We need a cover for the motor room in a welding robot's turret. It comes off for service and keeps out spatter and dust; 300 a year.

The opening's machined rim slopes down to the rear at 21°. Its front edge is a 3 mm step up to the rough casting. Measure from the centre line, 2 mm behind that step, in the plane of the rim; the lid starts there, with 11 mm front corners. The turret's outline there is 168 mm wide. The sides run back to 231 mm, where 50 mm corners lead into a rear edge that bows out to 235 mm. The rim is about 8 mm wide. Four M5 threads, 11 deep, sit 16 and 75 mm back, 73 mm either side of the middle; there is no metal for more behind them. The motor's round end, about 80 mm across, pokes up through the plane: its highest corner is 15 mm above it, 186 mm back on the centre line. The joint is bedded in liquid gasket. Someone will lean on it.

The motor end decides the shape. A flat plate would hit it, so the lid is a shallow box, 25 mm high outside and 21 inside, which leaves 6 mm over the highest corner.

At 300 a year I sand-cast it in A356, with 2° draft, 6 mm side walls and a 4 mm roof. It follows the turret's outline, so the two surfaces run on. It is cast face down with 3 mm of stock on the joint face, which is milled flat for the gasket.

The four screws pass through posts 16 mm across at the roof. Their heads bear 17 mm above the joint, in 9.5 mm seats, below the outer surface. Left round, the two front posts would stand less than 3 mm off the front wall, and sand that thin and over 20 mm tall breaks off in the mould. So that gap is solid from the roof to the joint face, and each front post joins the wall. All four lie in the front 75 mm, so the last 160 mm is held only by the box's stiffness and the gasket. That is the weak side of this lid; check the rear edge for leaks.

The part in CadQuery (millimetres):

```python
"""Turret lid."""

from math import atan2, cos, sin
import cadquery as cq

STOCK = 3  # machining stock on castings
HOUSE_Y = 84
LID_L = 235
LID_H = 25
CLEAR = {3: 3.4, 4: 4.5, 5: 5.5, 6: 6.6, 8: 9, 10: 11, 12: 13.5}


def grid(us, vs):
    return [(u, v) for u in us for v in vs]


LID_SCREWS = grid((16, 75), (-73, 73))


def lid_rim(inset=0):
    """The lid's outline at the foot of the casting, moved inwards by an inset."""
    lean = atan2(4, HOUSE_Y)  # of the two halves of the nose
    y = HOUSE_Y - inset
    back, shoulder, nose = 11 - inset, 50 - inset, 60 - inset  # corner radii
    back_y = HOUSE_Y - 11
    shoulder_y = HOUSE_Y - 50
    shoulder_x = LID_L - shoulder_y * 4 / HOUSE_Y - 50 / cos(lean)
    nose_x = LID_L - 60 / cos(lean)
    shoulder_end = (shoulder_x + shoulder * cos(lean), shoulder_y + shoulder * sin(lean))
    nose_end = (nose_x + nose * cos(lean), nose * sin(lean))
    return (
        cq.Workplane("XY", origin=(0, 0, -STOCK))
        .moveTo(inset + back, -y)
        .lineTo(shoulder_x, -y)
        .tangentArcPoint((shoulder_end[0], -shoulder_end[1]), relative=False)
        .lineTo(nose_end[0], -nose_end[1])
        .tangentArcPoint(nose_end, relative=False)
        .lineTo(*shoulder_end)
        .tangentArcPoint((shoulder_x, y), relative=False)
        .lineTo(inset + back, y)
        .tangentArcPoint((inset, back_y), relative=False)
        .lineTo(inset, -back_y)
        .tangentArcPoint((inset + back, -y), relative=False)
        .close()
    )


def turret_lid_body():
    return lid_rim().extrude(LID_H + STOCK, taper=2).faces(">Z").edges().fillet(5)


def turret_lid_room():
    room = lid_rim(6).extrude(LID_H - 4 + STOCK, taper=2).faces(">Z").edges().fillet(3)
    downwards = cq.Plane(origin=(0, 0, LID_H - 3), xDir=(1, 0, 0), normal=(0, 0, -1))
    bosses = (
        cq.Workplane(downwards)
        .pushPoints([(u / 2, v) for u, v in LID_SCREWS[:2]])
        .slot2D(16 + 16, 16)  # these run on into the front wall, as sand between would break off
        .pushPoints(LID_SCREWS[2:])
        .circle(8)
        .extrude(LID_H - 3 + STOCK, taper=2)
    )
    return room.cut(bosses)


# joint face
joint_face = (
    cq.Workplane("XY", origin=(-8, 0, -STOCK))
    .box(LID_L + 16, 2 * (HOUSE_Y + 8), STOCK, centered=(False, True, False))
)

result = (
    turret_lid_body()
    .cut(turret_lid_room())
    .cut(joint_face)
    # screw holes and screw seats
    .faces(">Z").workplane(origin=(0, 0, LID_H))
    .pushPoints(LID_SCREWS)
    .cboreHole(CLEAR[5], 9.5, LID_H - 17)
)
```
